We need a holder for the two proximity switches that end the stroke of a small lift in an indoor robot.

Datum: on the fixed plate's upper face, midway between two M4 threads that stand 28 mm apart. A steel vane, 28 mm wide, hangs from the moving deck. Its near face is 23 mm in front of the line of the threads, and its lower edge travels from 24 to 64 mm above the plate. The switches must trip 2 mm inside each end of that travel, so their axes lie 26 and 62 mm up, on the centre line, pointing at the vane with a gap of 1.5 mm.

Each switch is an M8x1 barrel, 32 mm long and 14 g, held by two thin nuts of 13 mm across flats. The deck comes down to 78 mm above the plate. The only load is the pull of the switch leads. 3,000 a year.

Both switches share one upright, so their 36 mm spacing is set by one laser cut and not by assembly. The part is an angle of 2 mm DC01 steel with a single bend, zinc-plated.

The upright is 44 mm wide and 72 mm high, which leaves 6 mm under the lowered deck. Its front face stands 15 mm ahead of the foot's screws. A barrel that reaches 6.5 mm through it therefore ends 1.5 mm from the vane, and the two nuts allow that gap to be set.

The switch holes are 8.4 mm, so a barrel can shift only 0.2 mm up or down from its trip height. The foot is 23 mm deep, with two 4.5 mm holes at 14 mm to either side. There the M4 heads lie beside the switch bodies, with about 6 mm between, and a driver reaches them from above with the switches fitted.

The part in CadQuery (millimetres):

```python
"""Limit bracket, in the robot's coordinates: the brief's datum is at (-165, 83, 286), z is up and the vane hangs on the -Y side."""

import cadquery as cq

SIDES = (-1, 1)
SHEET = 2
M4_FREE = 4.5


def pair(x, y):
    return [(s * x, y) for s in SIDES]


def shifted(points, by):
    return [(x + by[0], y + by[1]) for x, y in points]


TOP_Z = 286
STROKE = 40
LIMIT_FOOT = (-165, 68)
LIMIT_Z = 310
LIMITS = [(LIMIT_FOOT[0], LIMIT_Z + rise) for rise in (2, STROKE - 2)]  # both trip 2 mm inside the ends of the travel


def level(z):
    return cq.Workplane("XY", origin=(0, 0, z))


def across(y):
    """Sketch in x and z; the normal points to the front."""
    return cq.Workplane("XZ", origin=(0, y, 0))


def along(x):
    """Sketch in y and z; the normal points to +x."""
    return cq.Workplane("YZ", origin=(x, 0, 0))


LIMIT_SCREWS = shifted(pair(14, 15), LIMIT_FOOT)

(x, y), top = LIMIT_FOOT, LIMITS[1][1] + 10
result = (
    along(x - 22)
    .polyline([
        (y, TOP_Z),
        (y + 23, TOP_Z),
        (y + 23, TOP_Z + SHEET),
        (y + SHEET, TOP_Z + SHEET),
        (y + SHEET, top),
        (y, top),
    ])
    .close()
    .extrude(44)
    .edges(cq.selectors.NearestToPointSelector((x, y + SHEET, TOP_Z + SHEET)))
    .fillet(SHEET)
    .edges(cq.selectors.NearestToPointSelector((x, y, TOP_Z)))
    .fillet(2 * SHEET)
    .copyWorkplane(level(TOP_Z + SHEET))
    .pushPoints(LIMIT_SCREWS)
    .hole(M4_FREE, SHEET)
    .copyWorkplane(across(y))
    .pushPoints(LIMITS)
    .hole(8.4, SHEET)
)
```
